- Job: the middle level of a small robot car, joining front axle, lower frame and upper level. 1,500 a year, indoors.
- Datum: middle of the car on this part's underside, 67.5 mm above the floor; x left, y rearward.
- Posts, M3: below at (±42, -34), (±49, 55); above at (±40, -21), (±54, 95).
- Axle hanger below, M3: (±30, -84), (±30, -69.5). Bumper, M3: (±40.75, -103).
- Camera seat on top, an aluminium block over x ±30 and y -56.5 to -36.5 with a floor 5 thick, M3: (±17, -46.5); its 1/4-20 screw rises at (0, -44).
- Computer above, M2.5: x -46.5 and 11.5, y 8 and 94.
- Leads pass between x -20 and 26 near y -6.
- Tyres: inner faces at x ±69 when rocking; rear tyres end at y 110.5.
- Rear motors end at y 96.5 and lie 9.5 to 46.5 below the datum, over the lower frame's plate, whose top is 48 below; guard them from objects poked in between the tyres.
- Load: the axle's stop presses up with 410 N at (±12.6, -54).

Everything bolts to one flat level, and the rear needs a guard. One laser-cut sheet with one bend does both: 5052-H32, drawn at 2 mm, which folds without cracking at an inside radius of 2.

The stop load decides the thickness. It comes up at one point, and over the 15.5 mm to the nearest hanger screws bare sheet would spread it to a strip only about 31 wide: 410 x 15.5 / (31 x 2²/6) = 307 MPa, above the yield of about 190. The camera seat over that point is no cure: it ends 13 short of the hanger screws, where the sheet bends most, and can lift the sheet only at its own screws. So the deck as drawn can bend for good when the axle meets its stop. It must be 3 mm thick, folded at an inside radius of 3: 410 x 15.5 / (31 x 3²/6) = 137 MPa. Folded from the same line, the wall then ends at y 109, still inside the tyres. What stands on the deck rises by 1, and the screws through it need checking for length: the computer's become M2.5 x 6 and the bumper's M3 x 10.

The rear edge folds down into a wall reaching 42 below the underside. That leaves a gap of 6 above the lower frame's plate, too narrow for a finger, but a thin rod still gets in under the wall and can touch the motors. So the wall must reach 47 below, which leaves a gap of 1. Its outer face is at y 107, 3.5 inside the ends of the tyres. The deck is 90 wide in front and 120 behind, inside the tyres throughout.

M3 holes are 3.4 and M2.5 holes 2.9, to take up errors between the many neighbours. The camera screw gets 7. Leads pass through a 64 x 16 slot, with room for a rubber edge trim. Green anodising follows deburring.

The model, in OpenSCAD:

```openscad
// Main deck.

$fn = 96;

SHEET = 2;
CLEAR_2_5 = 2.9;
CLEAR_3 = 3.4;

LOWER_POSTS = paired([[42, -34], [49, 55]]);
TALL_POSTS = paired([[40, -21], [54, 95]]);
HANGER_SCREWS = paired([[30, -84], [30, -69.5]]);
DECK_SIDE = [[45, -107.5], [45, -50], [60, 12], [60, 103]];
DECK_WALL = 40;  // depth of the rear wall below its bend
DECK_SLOT = [0, -6, 64, 16];
BUMPER_HALF = 46;
TAB_W = 10.5;
TAB_SCREWS = paired([[BUMPER_HALF - TAB_W / 2, -103]]);
MOUNT_Y = -44;  // the camera's tripod socket
MOUNT_HOLE = 7;  // through deck and seat
SEAT_Y = -46.5;
SEAT_SCREWS = paired([[17, SEAT_Y]]);
COMPUTER_AT = [-50.5, 4];
COMPUTER_HOLES = [[4, 4], [62, 4], [4, 90], [62, 90]];

WALL_WIDTH = 2 * DECK_SIDE[3][0];
WALL_CORNER = 6;
eps = 0.01;

// Each point on the right side, then on the left.
function paired(points) = [for (p = points, side = [-1, 1]) [side * p[0], p[1]]];

// The corners of a symmetric outline, from those of its +x half.
function both_sides(half) = concat(
    half,
    [for (i = [len(half) - 1 : -1 : 0]) [-half[i][0], half[i][1]]]
);

function unit(v) = v / norm(v);

// The arc that rounds corner p on the way from a to b.
function round_off(a, p, b, r, steps = 16) =
    let (
        u = unit(a - p),
        v = unit(b - p),
        half = acos(u * v) / 2,
        centre = p + unit(u + v) * r / sin(half),
        first = p + u * r / tan(half) - centre,
        start = atan2(first[1], first[0]),
        sweep = (cross(-u, v) > 0 ? 1 : -1) * (180 - 2 * half)
    )
    [for (i = [0 : steps])
        let (t = start + sweep * i / steps)
        centre + r * [cos(t), sin(t)]];

module holes(d, points) {
    for (p = points)
        translate(p) circle(d = d);
}

module slot(x, y, length, width) {
    translate([x, y])
        hull()
            for (side = [-1, 1])
                translate([side * (length - width) / 2, 0]) circle(d = width);
}

module top() {
    difference() {
        polygon(both_sides(concat(
            round_off([0, DECK_SIDE[0][1]], DECK_SIDE[0], DECK_SIDE[1], 2),
            round_off(DECK_SIDE[0], DECK_SIDE[1], DECK_SIDE[2], 60),
            round_off(DECK_SIDE[1], DECK_SIDE[2], DECK_SIDE[3], 60),
            [DECK_SIDE[3]]
        )));
        holes(CLEAR_3, concat(TAB_SCREWS, HANGER_SCREWS, LOWER_POSTS, TALL_POSTS, SEAT_SCREWS));
        translate(COMPUTER_AT) holes(CLEAR_2_5, COMPUTER_HOLES);
        holes(MOUNT_HOLE, [[0, MOUNT_Y]]);
        slot(DECK_SLOT[0], DECK_SLOT[1], DECK_SLOT[2], DECK_SLOT[3]);
    }
}

// A quarter turn downwards, whose inside radius is one thickness.
module bend() {
    rotate([90, 0, 90])
        linear_extrude(WALL_WIDTH, center = true) {
            difference() {
                intersection() {
                    circle(2 * SHEET);
                    square(2 * SHEET);
                }
                circle(SHEET);
            }
            // laps into the deck and the wall
            translate([-eps, SHEET]) square([eps, SHEET]);
            translate([SHEET, -eps]) square([SHEET, eps]);
        }
}

module wall() {
    rotate([-90, 0, 0])
        linear_extrude(SHEET)
            hull() {
                translate([-WALL_WIDTH / 2, 0]) square([WALL_WIDTH, 1]);
                for (side = [-1, 1])
                    translate([side * (WALL_WIDTH / 2 - WALL_CORNER), DECK_WALL - WALL_CORNER])
                        circle(WALL_CORNER);
            }
}

union() {
    linear_extrude(SHEET) top();
    translate([0, DECK_SIDE[3][1], -SHEET]) {
        bend();
        translate([0, SHEET, 0]) wall();
    }
}
```
